Between a soft pull tab and the steel latch slider of an optical module sits a flat link on each side, 100,000 a year in all. It lies against the slider's flank and is held by a rivet and a headed stud with shanks of 0.85 mm as set; from the module's rear tip and heat-sink face, the rivet is at 65.7, height 7.7, and the stud at 64.5, height 3.7. A dimple at 63.3, height 1.6, stands 0.3 mm out of the flank and is 1.1 mm across at its base; the link must clear it to lie flat. The tab's rail, 1.6 mm wide, is moulded round the link's lower end and pulls it forward with 15 N, level with the heat-sink face, so the link must neither turn on the rivet nor slip out of the rail.

The pull acts 7.7 mm below the rivet, so the link works as a lever and has to be stiff in its own plane. It is blanked from 0.5 mm stainless steel 304, which leaves 0.55 mm of rail on each side of it.

The rivet has a round hole. The stud has an upright slot 0.85 mm wide and 2.6 mm long: it blocks turning, but leaves the height to the rivet, so the two holes need not match exactly.

Below the slot the rear edge steps forward to 63.9. The dimple's base reaches 63.3 + 1.1 / 2 = 63.85, so the link clears it by 0.05 mm; edge and dimple together may stray no more than that.

The narrowest solid section is the neck below the slot, just over 2 mm wide. With 15 N at a lever of 2.1 mm it bends with 15 x 2.1 / (0.5 x 2.1² / 6) = 86 MPa, well within the steel's yield.

The foot reaches forward into the rail and has two 1.0 mm holes. The moulded plastic fills them and keys the rail to the steel.

The model, in FreeCAD:

```python
"""Cheek, the flat link. x = 0 is the module's rear tip, with the front towards -x; the heat-sink face is at z = 2.5."""

import FreeCAD as App
import Part
from FreeCAD import Vector

SHEET = 0.5
SLIDER_X = -67.0
STUD_X = -64.5
RIVET_X = -65.7
RIVET_Z = 10.2
RIVET_D = 0.85
CHEEK_SIDE = [(SLIDER_X, 11.9, 0.3), (SLIDER_X, 8.8, 0.3), (-65.7, 8.5, 1), (-65.7, 5.4, 1), (-66.4, 3.5, 0.4), (-70.5, 3.3, 0.5), (-70.5, 1.7, 0.5), (-66.3, 0.7, 2),
              (-63.9, 0.7, 0.4), (-63.9, 4.8, 0.4), (-62.6, 5.0, 0.8), (-61.5, 8.3, 6), (-62.7, 11.9, 0.6)]
CHEEK_SLOT_Z, CHEEK_SLOT_L, CHEEK_SLOT_W, CHEEK_KEYS, CHEEK_KEY_D = 7.0, 2.6, RIVET_D, [(-67.7, 2.3), (-65.3, 2.0)], 1.0

THICKNESS = Vector(0, SHEET, 0)


# flat, y from 0 to its thickness; the foot with its key holes lies inside the tab
points = [Vector(x, 0, z) for x, z, _ in CHEEK_SIDE]
cheek = Part.Face(Part.makePolygon(points + points[:1])).extrude(THICKNESS)
for x, z, radius in CHEEK_SIDE:
    corner = Vector(x, SHEET / 2, z)
    edge = min(cheek.Edges, key=lambda e: e.CenterOfMass.distanceToPoint(corner))
    cheek = cheek.makeFillet(radius, [edge])

r = CHEEK_SLOT_W / 2
top = CHEEK_SLOT_Z + CHEEK_SLOT_L / 2
bottom = CHEEK_SLOT_Z - CHEEK_SLOT_L / 2
a = Vector(STUD_X + r, 0, top - r)
b = Vector(STUD_X - r, 0, top - r)
c = Vector(STUD_X - r, 0, bottom + r)
d = Vector(STUD_X + r, 0, bottom + r)
slot = Part.Wire([
    Part.Arc(a, Vector(STUD_X, 0, top), b).toShape(),
    Part.LineSegment(b, c).toShape(),
    Part.Arc(c, Vector(STUD_X, 0, bottom), d).toShape(),
    Part.LineSegment(d, a).toShape(),
])

holes = [
    Part.makeCylinder(RIVET_D / 2, SHEET, Vector(RIVET_X, 0, RIVET_Z), Vector(0, 1, 0)),
    Part.Face(slot).extrude(THICKNESS),
]
for x, z in CHEEK_KEYS:
    holes.append(Part.makeCylinder(CHEEK_KEY_D / 2, SHEET, Vector(x, 0, z), Vector(0, 1, 0)))

result = cheek.cut(holes)
Part.show(result)
```
